In our safe, a knob spindle has to push a bolt slide sideways through a pin. Design the arm between spindle and pin. Distances are from the door's inner face, in mm.

The spindle ends in a 7 mm square, 9.4 over its rounded corners, then an M6 thread with a 12 mm washer and locknut. The arm's door-side face lies at 12.8; a bush 16 across with a 10.2 bore ends just in front of it and takes any pull on the knob, up to 200 N. The pin stands 14.5 from the spindle's axis, with a tail 5 across and a collar 11 across. The slide is a plate between 28 and 30.

A forced knob gives 3 N m. With the pin at 45 degrees to the slide's travel, that is 293 N on the pin, along the travel. Stay within 25 of the axis. Dry rooms; 50,000 a year.

The load looks like plain torque, but the pin is pushed far from the arm's plane. With a 3 mm arm the lever is 29 - 14.3 = 14.7 mm, so 293 N bends and twists the plate. In a 17 mm wide section that gives about 119 MPa of bending and 67 MPa of shear, or 167 MPa combined. At 2 mm it would reach the 355 MPa yield of S355. So I use S355 at 3 mm, pierced and blanked in one stroke, tumbled and zinc-plated.

The hub is 22 mm across and bears fully on the 16 mm bush when the knob is pulled. The pin's end has a radius of 8.5 mm, which leaves 3 mm round the collar. The reach is 23 mm.

The square hole is 7.2 mm with 0.6 mm corner radii, to slip over the spindle. The pin's hole is 5.1 mm.

CAD program (FreeCAD, mm):

```python
"""Crank, with the spindle's axis on z and the pin on +x.

z = 0 is the face toward the slide, 15.8 from the door's inner face; z points to the door.
"""

import FreeCAD as App
import Part
from FreeCAD import Vector

SQUARE = 7
CRANK_R = 14.5
CRANK_T = 3
CRANK_HUB = 11
CRANK_TIP = 8.5
PIN_TAIL = 5
RIVET_PLAY = 0.1


def upright_edges(shape):
    return [e for e in shape.Edges if e.BoundBox.ZLength > CRANK_T / 2]


def square_hole():
    """The hole for a square drive."""
    side = SQUARE + 0.2
    hole = Part.makeBox(side, side, CRANK_T, Vector(-side / 2, -side / 2, 0))
    return hole.makeFillet(0.6, upright_edges(hole))


def crank_blank():
    a = Vector(0, -CRANK_TIP, 0)
    b = Vector(CRANK_R, -CRANK_TIP, 0)
    c = Vector(CRANK_R, CRANK_TIP, 0)
    d = Vector(0, CRANK_TIP, 0)
    outline = Part.Wire([
        Part.LineSegment(a, b).toShape(),
        Part.Arc(b, Vector(CRANK_R + CRANK_TIP, 0, 0), c).toShape(),
        Part.LineSegment(c, d).toShape(),
        Part.LineSegment(d, a).toShape(),
    ])
    arm = Part.Face(outline).extrude(Vector(0, 0, CRANK_T))
    blank = Part.makeCylinder(CRANK_HUB, CRANK_T).fuse(arm).removeSplitter()
    corners = [e for e in upright_edges(blank) if 1 < e.CenterOfMass.x < CRANK_HUB - 1]
    return blank.makeFillet(CRANK_HUB, corners)


pin_hole = Part.makeCylinder((PIN_TAIL + RIVET_PLAY) / 2, CRANK_T, Vector(CRANK_R, 0, 0))

crank = crank_blank().cut(square_hole()).cut(pin_hole)

result = crank
Part.show(result)
```
